One black dot of a tattoo comes from each of these soluble needles, which must pierce skin by at least 0.4 mm, never reach deeper than 1.5 mm, and dissolve in about 15 minutes to leave their pigment. The needle stands on a flat soluble film, the datum, and fuses to it as the film dries; its neighbours are 0.48 mm away between centres, and a surrounding rim 0.2 mm above the film meets the skin too. It carries 0.2 N along its axis at entry and a brief 1.1 N against a hard flat, is stored dry, and is needed 500,000 times a year, with no one to handle it singly.

Pigment has to stay behind while the rest dissolves: carbon black in polyacrylic acid does that. At half a million a year, whole patterns are cast from water in silicone moulds, so the shape only narrows toward the tip.

The height of 1.1 mm puts the tip 0.9 mm above the rim, which leaves room for skin to give way before it is pierced, and stays below the depth limit.

A slim cone would be weak near its tip. I use a 45 degree point, 0.3 mm long, with a 0.02 mm tip radius, on a shank that widens from 0.28 mm to about 0.4 mm. The rounded shoulder carries 1.1 / (π × 0.136²) = 19 MPa. If the stock crushes at 100 MPa, the top 0.11 mm flattens at that load.

The foot flares to 0.47 mm over the last 0.06 mm. This softens the corner at the film and just clears the neighbours.

The model, in CadQuery:

```python
"""Needle. A pencil point with a round tip, on a tapered shank whose foot flares to the size of the dot."""

from math import atan, cos, pi, radians, sin, tan
import cadquery as cq

NEEDLE_H = 1.1
NEEDLE_BASE_D = 0.4
SHOULDER_D = 0.28
SHOULDER_R = 0.3
POINT_ANGLE = 45  # included
TIP_R = 0.02
FOOT_D = 0.47
FOOT_H = 0.06

half = radians(POINT_ANGLE / 2)
tip_r, tip_z = TIP_R * cos(half), NEEDLE_H - TIP_R * (1 - sin(half))
shoulder_z = tip_z - (SHOULDER_D / 2 - tip_r) / tan(half)
neck_r = NEEDLE_BASE_D / 2 - (NEEDLE_BASE_D - SHOULDER_D) / 2 * FOOT_H / shoulder_z

# the shoulder's rounding starts and ends this far from its corner
taper = atan((NEEDLE_BASE_D - SHOULDER_D) / 2 / shoulder_z)
trim = SHOULDER_R * tan((half - taper) / 2)
tip_mid = (half + pi / 2) / 2

needle = (
    cq.Workplane("XZ")
    .moveTo(0, NEEDLE_H)
    .threePointArc(
        (TIP_R * cos(tip_mid), NEEDLE_H - TIP_R * (1 - sin(tip_mid))),
        (tip_r, tip_z),
    )
    .lineTo(SHOULDER_D / 2 - trim * sin(half), shoulder_z + trim * cos(half))
    .tangentArcPoint(
        (SHOULDER_D / 2 + trim * sin(taper), shoulder_z - trim * cos(taper)),
        relative=False,
    )
    .lineTo(neck_r, FOOT_H)
    .tangentArcPoint((FOOT_D / 2, 0), relative=False)
    .lineTo(0, 0)
    .close()
    .revolve(360, (0, 0), (0, 1))
)

result = needle
```
